Four of these hold a snap-on plastic cover to a foam aircraft body: one pair in front, one behind, the same part at all four places. That makes 40,000 a year.

Take x outward from the foot of the cover's side wall and z up from the foam that the cover sits on. Each hook on the cover is 8 mm wide, with a level ledge at z = 0.4. It reaches out to x = 2.0 in front and 1.3 behind. When the cover is pressed down, its wall flexes inward and the hook must then spring out under your part.

The cover's 1 mm rim is notched around the part, 12.4 mm long in front and 13.4 behind. The front pair must also stop the cover sliding lengthwise.

Air lifts the cover with 7 N, nearly all on the front pair; design for 7 N on each part. There are at least 12 mm of foam beneath to hold the part. For the hook, the foam is cut away 10 mm long and 9 mm deep, out to x = 2.8. It sees sun and rain.

Two jobs meet here: a hard lip over the hook, and a grip on soft foam. The lip starts at x = 0.15 and its underside is at z = 0.55, 0.15 mm over the ledge. It overlaps the front hook by 1.85 mm and the rear one by 1.15 mm.

The lip is 1.75 mm thick and 12 mm long. With 7 N at its very tip, 2.15 mm from the stem, it sees 15 N·mm / 6.1 mm³ = 2.5 MPa.

Two stems, each 1.4 mm thick, go 8 mm down. Their glued sides offer about 300 mm², so the foam would carry roughly 0.02 MPa if they shared the pull evenly. They don't: a pull at the lip's tip also tips the part about its outer stem. The inner stem then takes 7 × 9.95 / 7.1 = 9.8 N. The hook's room bares most of its front, which leaves about 110 mm² of glue, so the foam there carries 0.09 MPa. Moulded EPP of about 30 g/l bears some 0.2 MPa in shear, so the grip still holds, by a factor of about two. The inner stem stands at x = 2.3 to clear the hook. The 12 mm length leaves 0.2 mm at each end of the front notches.

ASA suits the weather. The part is moulded with its parting across the middle of its length and half a degree of draft each way, so the lip needs no slide.

CAD program (CadQuery, mm):

```python
"""Canopy catch. x points outward from the foot of the cover's side wall, z up from the foam that the cover sits on. The lip lies over the cover's hook; two stems are glued into the foam."""

import math
import cadquery as cq

CATCH_L, CATCH_W, CATCH_TOP = 12, 10.8, 2.3  # length; outer end, from the foot of the cover's wall; top, from the foam
CATCH_BASE, CATCH_STEM_T, CATCH_STEM_H, CATCH_PLAY = 1.6, 1.4, 8, 0.15
HOOK_Z = 0.4
HOOK_REACH = (2, 1.3)

lip, stem, back = HOOK_Z + CATCH_PLAY, max(HOOK_REACH) + 2 * CATCH_PLAY, CATCH_W - CATCH_STEM_T

def stem_tip(x):
    return [(x, 0.5 - CATCH_STEM_H), (x + 0.3, -CATCH_STEM_H), (x + CATCH_STEM_T - 0.3, -CATCH_STEM_H), (x + CATCH_STEM_T, 0.5 - CATCH_STEM_H)]

profile = (
    cq.Workplane("XZ")
    .polyline([(CATCH_PLAY, lip), (stem, lip), *stem_tip(stem), (stem + CATCH_STEM_T, -CATCH_BASE), (back, -CATCH_BASE), *stem_tip(back),
               (CATCH_W, CATCH_TOP - 0.8), (CATCH_W - 0.8, CATCH_TOP), (CATCH_PLAY + 0.8, CATCH_TOP), (CATCH_PLAY, lip + 0.4)])
    .close()
    .val()
)

# each half narrows by 0.5 degrees towards its end
draft = CATCH_L / 2 * math.tan(math.radians(0.5))
end = profile.offset2D(-draft, "intersection")[0].translate(cq.Vector(0, -CATCH_L / 2, 0))
half = cq.Solid.makeLoft([profile, end])

corners = (
    cq.Workplane("YZ")
    .pushPoints([(-CATCH_L / 2, CATCH_TOP), (CATCH_L / 2, CATCH_TOP)])
    .polygon(4, math.sqrt(2))
    .extrude(CATCH_W + 1)
)

result = cq.Workplane(obj=half).mirror("XZ", union=True).cut(corners)
```
